A humanoid's foot rolls about a fore-and-aft axis. A drive carries the front end of that axis; this part carries the rear end, 130 mm behind the drive's bearing.

What it must do:

- Stand on the foot plate, whose top is 32 mm below the axis. Two M4 countersunk screws come up through the plate, 9 mm to each side and 79 mm behind the ankle.
- Hold a spherical plain bearing, 8 x 16 x 8 mm with a 5 mm outer ring, centred on the axis 80 mm behind the ankle. It is fitted from behind.
- Leave room for the ankle's frame, which ends at 75 mm at axis height and turns ±20°. At full tilt its lower edge comes down to 22.8 mm below the axis, measured 68 mm behind the ankle, and it is higher further back. An 8 mm pin stands out of the frame on the axis, back to 85 mm, and carries the bearing's ball.
- Bear 550 N in a standing load on the heel, and several times that in a hard step.

Dry rooms, 100 pieces a year.

The load is small for the bearing, so the room sets the shape. The ankle's frame ends at 75 mm, and the post's upright begins at 76 mm and is 8 mm thick, as wide as the ball.

It is milled from 7075. Round the bearing the head has a 12 mm radius, which leaves 4 mm of wall. Below it the upright is at least 24 mm wide and sees 550 / (24 x 8) = 3 MPa, so a hard step is no threat.

The bearing's seat is 6.5 mm deep from the rear and ends at a shoulder with a 13 mm hole, through which the pin passes. The ring is bonded there, and its ball takes up small errors of alignment.

An 8 mm post would rock fore and aft on so narrow a base. Its foot therefore runs 8 mm further forward, low enough to pass under the frame. The M4 threads are blind, 7.5 mm deep, under the upright.

The part in build123d (millimetres):

```python
"""Heel post. The roll axis' second support; its bearing is a spherical one, which lines itself up."""

import math
from types import SimpleNamespace as Sizes
from build123d import *

ANKLE_Z = 50
BOND = 0.02  # on the seat of a bearing that is set in retaining compound
LEAD_IN = 0.4
PITCH = {2: 0.4, 2.5: 0.45, 3: 0.5, 4: 0.7, 5: 0.8, 6: 1, 8: 1.25, 10: 1.5}
DRILL_POINT = 140
ANKLE_BEARING = Sizes(bore=8, outer=16, ball=13, ball_w=8, ring_w=5, shoulder=13)  # GE 8 C
HEEL_POST, HEEL_R, HEEL_FOOT, HEEL_BOLTS = (76, 84), 12, (14, 68, 8), [(-9, 79), (9, 79)]  # its foot: half width, front, height
FOOT_T = 10
SOLE_T = 8
FOOT_TOP = FOOT_T + SOLE_T - ANKLE_Z
FOOT_BOLTS = [(x, y) for x in (-24, 24) for y in (-58, -28)]
FOOT_THREAD = 7.5


def facing(origin, z_dir, x_dir):
    return Plane(origin=origin, x_dir=x_dir, z_dir=z_dir).location


def outline(*corners):
    """A face inside a taut band laid anticlockwise round circles (x, y, r): r < 0 is a hollow, no r a sharp corner."""
    rounds = [(Vector(c[0], c[1]), c[2] if len(c) > 2 else 0) for c in corners]
    runs = []
    for (a, ra), (b, rb) in zip(rounds, rounds[1:] + rounds[:1]):
        way = (b - a).normalized().rotate(Axis.Z, math.degrees(math.asin((ra - rb) / (b - a).length)))
        out = Vector(way.Y, -way.X)
        runs.append((a + out * ra, b + out * rb, way))
    edges = []
    for (start, end, way), (onward, _, _) in zip(runs, runs[1:] + runs[:1]):
        edges.append(Edge.make_line(start, end))
        if (onward - end).length > 1e-6:
            edges.append(Edge.make_tangent_arc(end, way, onward))
    return Face(Wire(edges))


def rounded_off(radius, *corners):
    """A polygon with all its corners rounded."""
    face = outline(*corners)
    return face.fillet_2d(radius, face.vertices())


def half_section(*corners):
    """The face in XZ that a turned piece is revolved from: corners (diameter, z), with a third value where one is chamfered."""
    spots, points = [Vector(c[0] / 2, 0, c[1]) for c in corners], []
    for k, (corner, spot) in enumerate(zip(corners, spots)):
        beside = (spots[k - 1], spots[(k + 1) % len(spots)])
        points += [spot + (other - spot).normalized() * corner[2] for other in beside] if len(corner) > 2 else [spot]
    return Face(Wire.make_polygon(points))


def prism(face, axis, start, end, mode=Mode.ADD):
    """Extrudes a face between two values on an axis. The face is drawn in (y, z) for X, (x, z) for Y and (x, y) for Z."""
    plane, way = {"X": (Plane.YZ, Vector(1, 0, 0)), "Y": (Plane.XZ, Vector(0, 1, 0)), "Z": (Plane.XY, Vector(0, 0, 1))}[axis]
    extrude(face.moved(Location(way * min(start, end)) * plane.location), abs(end - start), dir=way, mode=mode)


def oblong(x0, x1, y0, y1, radius=0.0):
    corners = (x0, y0), (x1, y0), (x1, y1), (x0, y1)
    return rounded_off(radius, *corners) if radius else outline(*corners)


def bore(places, *steps):
    """Cuts a stepped hole at each place: (diameter, depth) from the mouth inward."""
    cutter = Solid.revolve(half_section((0, -steps[0][1]), *((d, -z) for d, z in steps), *([(0, -steps[-1][1])] if steps[-1][0] else [])), 360, Axis.Z)
    with Locations(*places):
        add(cutter, mode=Mode.SUBTRACT)


def plain_holes(places, d, depth, lead=0.0):
    bore(places, *([(d + 2 * lead, 0), (d, lead)] if lead else [(d, 0)]), (d, depth))


def tapped_holes(places, m, depth, through=False):
    core, drilled = m - PITCH[m], depth + 1.5 * PITCH[m] + 0.2
    point = core / 2 / math.tan(math.radians(DRILL_POINT / 2))
    bore(places, (m, 0), (m, depth), *([] if through else [(core, depth), (core, drilled), (0, drilled + point)]))


def seat_floor(size, inside):
    """Where the shoulder under a spherical bearing's outer ring lies along the bearing's axis, if its ball begins at inside."""
    return inside + (size.ball_w - size.ring_w) / 2


def heel_axis(y):
    return facing((0, y, 0), (0, 1, 0), (1, 0, 0))


def foot_bolts(z, spots=FOOT_BOLTS):
    return [Pos(x, y, z) * Rot(180, 0, 0) for x, y in spots]


with BuildPart() as post:
    (front, rear), (half, toe, high), size = HEEL_POST, HEEL_FOOT, ANKLE_BEARING
    prism(outline((-half, FOOT_TOP), (half, FOOT_TOP), (half, FOOT_TOP + high), (0, 0, HEEL_R), (-half, FOOT_TOP + high)), "Y", front, rear)
    prism(oblong(-half, half, FOOT_TOP, FOOT_TOP + high), "Y", toe, rear)
    plain_holes([heel_axis(rear)], size.shoulder, rear - front)
    plain_holes([heel_axis(rear)], size.outer + BOND, rear - seat_floor(size, front), LEAD_IN)
    tapped_holes(foot_bolts(FOOT_TOP, HEEL_BOLTS), 4, FOOT_THREAD)

result = post.part
```
